This nut clamps the filter of a camping pot's coffee press onto its rod, and it also limits how far the press can be pulled up. Heights are from the nut's lower face.

- The rod has a 5 mm shank that ends in a shoulder at 7 mm. Below the shoulder is a 3.5 mm neck, 1 mm long, then an M4 × 0.7 thread that runs on down through the filter.
- The nut seats firmly against that shoulder.
- Its lower face presses on a flat of the filter plate, 9 mm across, with up to 30 N.
- Pulled up, its top meets a guide bush, 8.5 mm across with a 5.3 mm bore. That bush ends 14 mm above the point where the pot's spout opens.
- The filter's edge stands 1.6 mm above the nut's lower face and must stop at least 4 mm below the spout.
- With the press down, the bush is 86.8 mm up; the travel should be at least 55 mm.
- It is in hot coffee; 30,000 a year.

The two stops set the length. To hold the filter's edge 4 mm below the spout, the nut needs 14 + 1.6 + 4 = 19.6 mm; to leave 55 mm of travel it may have 31.8 mm. I choose 22 mm, which gives 6.4 mm of margin at the spout and 64.8 mm of travel.

At 8 mm across, it fits on the plate's flat. Inside its chamfer the top is 7.2 mm across, so it meets the bush on a ring 0.95 mm wide, which is enough for a stop that is pulled by hand. The lowest 5.5 mm is threaded M4. Above that a relief, 4.3 mm wide and 1.5 mm long, clears the end of the rod's thread, and then a 5.2 mm bore takes the shank. The step between them is the seat for the shoulder.

Stainless 304 suits the coffee. The nut is turned from 8 mm bar on an automatic lathe, which also drills and bores the steps, cuts the 0.4 mm chamfers and taps the thread. Cold heading doesn't suit it: the 5.2 mm bore is 15 mm deep, nearly three diameters, and 304 hardens too much as it is worked for a punch to go so deep.

The model, in CadQuery:

```python
"""Sleeve nut. Threaded at its foot; above that it covers the rod's shank, whose shoulder seats in it."""

import cadquery as cq

THREAD = 4
ROD_D = 5
CHAMFER = 0.4
RELIEF_D = 4.3
RELIEF_L = 1.5
SLEEVE_D, SLEEVE_L, SLEEVE_BORE, SLEEVE_THREAD = 8, 22, ROD_D + 0.2, 5.5  # its length stops the raised filter below the spout, where it can't cock

nut = (
    cq.Workplane("XY")
    .circle(SLEEVE_D / 2)
    .extrude(SLEEVE_L)
    .edges("%CIRCLE")
    .chamfer(CHAMFER)
    .faces(">Z")
    .workplane(origin=(0, 0, SLEEVE_L))
    .cboreHole(THREAD, RELIEF_D, SLEEVE_L - SLEEVE_THREAD)
    .faces(">Z")
    .workplane(origin=(0, 0, SLEEVE_L))
    .hole(SLEEVE_BORE, SLEEVE_L - SLEEVE_THREAD - RELIEF_L)
)

result = nut
```
